Please design the inner beam for a rolling welding table. Two of them run lengthwise under the top plates, with no legs of their own.

Taking mid-length as the datum, the beam butts on the end members at ±1,105. They are 100 high, and it lies flush with them above and below. At the datum a cross member, 60 wide and 100 high, meets each side; their end faces are 60 apart, and they carry the beam to the middle legs. Plate seats, 25 wide, stand along the top; the outermost bridge its end joints. A pad 60 wide lies under the last 60 mm at each end.

A 250 kg lump, 2,450 N, may stand midway between two supports, where the beam may sag 0.25 mm. It may weigh 22 kg. The frame is stress relieved in a furnace once joined, and is used among grinding dust. Yearly need: 2,000.

Between its supports this is a beam 1,105 mm long that must be stiff but light. A rectangular tube on edge, 100 x 60, puts the metal far from the middle and meets the end and cross members flush. S235 is enough, because sag decides the size, not strength, and it welds well.

With a 4 mm wall the second moment of area is 1.526 million mm⁴. Taken as a simple span, it sags 2,450 x 1,105³ / (48 x 210,000 x 1,526,000) = 0.21 mm. A 3 mm wall would give 0.28 and miss the limit. A 5 mm wall would weigh about 25 kg; this one weighs 20.

The ends are sawn square, 2,210 mm apart, and the end members close them. The top has 44 mm of flat between its rounded corners, which leaves 9.5 mm beside each seat for a weld. A 6 mm vent relieves the closed hollow in the furnace. It is in the underside, where dust can't fall in.

The part in CadQuery (millimetres):

```python
"""Inner beam."""

import cadquery as cq

TUBE_W, TUBE_H, TUBE_R = 60, 100, 8
TUBE_WALL, VENT_D = 4, 6
FRAME_L = 2330
INNER_L = FRAME_L - 2 * TUBE_W


def vent_x(length):
    return round(length / 4)


length = INNER_L

outer = (
    cq.Workplane("XY", origin=(0, 0, TUBE_H / 2))
    .box(length, TUBE_W, TUBE_H)
    .edges("|X")
    .fillet(TUBE_R)
)
bore = (
    cq.Workplane("XY", origin=(0, 0, TUBE_H / 2))
    .box(length, TUBE_W - 2 * TUBE_WALL, TUBE_H - 2 * TUBE_WALL)
    .edges("|X")
    .fillet(TUBE_R - TUBE_WALL)
)
vent = (
    cq.Workplane("XY", origin=(vent_x(length), 0, 0))
    .circle(VENT_D / 2)
    .extrude(TUBE_WALL)
)  # weld vent

result = outer.cut(bore).cut(vent)
```
